Two slotted optical sensors tell a controller where a drawer stands, and this piece interrupts their light as it travels with the drawer. Its seat is a pocket 1 mm deep; from the carriage's middle and the pocket's floor, it spans x ±17 and y −18 to 4, and two M3 cap screws that also hold the drawer pass through at (±10, −10). The sensors stand 159 mm apart along the travel, with 5 mm slots centred on y 0 and arms that reach down to 18 mm above the floor; the chamber's roof is at 24 mm. The air is at up to 40 °C and must stay dark. One per instrument, 800 a year.

The flag carries no load; it has to be opaque, thin and in the right place. A bent strip of 1 mm 5052, laser-cut and black anodised, does that without any tool of its own.

The foot is as thick as the pocket is deep, so it lies flush and all the drawer's screws can have the same length. It is 28 × 10 mm, wide enough to reach both screws, which clamp it with no fixing of its own.

The upright is 10 mm wide and stands on the slots' centreline, with 2 mm to each side. Its top is 23 mm above the pocket's floor. It then enters the sensors by 5 mm and passes 1 mm under the roof between them.

The bend has a 1 mm inside radius. The screw holes lie almost 7 mm from it, so they do not distort, and the screw heads beside the upright stay free for a straight key.

CAD program (CadQuery, mm):

```python
"""Drawer flag."""

import cadquery as cq

MID_Y = 126
HOOD_Z = 118
PLATE_AT = (342, MID_Y, 94)
CARRIAGE_HOLES = [(x, y) for x in (-10, 10) for y in (-10, 10)]

top = HOOD_Z - 1 - PLATE_AT[2]

# Sheet of thickness 1, bent with inner radius 1
strip = (
    cq.Workplane("YZ")
    .moveTo(-15, 0)
    .lineTo(-1.5, 0)
    .tangentArcPoint((0.5, 2), relative=False)
    .lineTo(0.5, top)
    .lineTo(-0.5, top)
    .lineTo(-0.5, 2)
    .tangentArcPoint((-1.5, 1), relative=False)
    .lineTo(-15, 1)
    .close()
    .extrude(5, both=True)
)

# Foot with the carriage holes
foot = (
    cq.Workplane("XY")
    .box(28, 10, 1, centered=(True, True, False))
    .edges("|Z")
    .fillet(1)
    .translate((0, -10, 0))
    .cut(cq.Workplane("XY").pushPoints(CARRIAGE_HOLES[::2]).circle(3.4 / 2).extrude(1))
)

flag = strip.union(foot)

result = flag
```
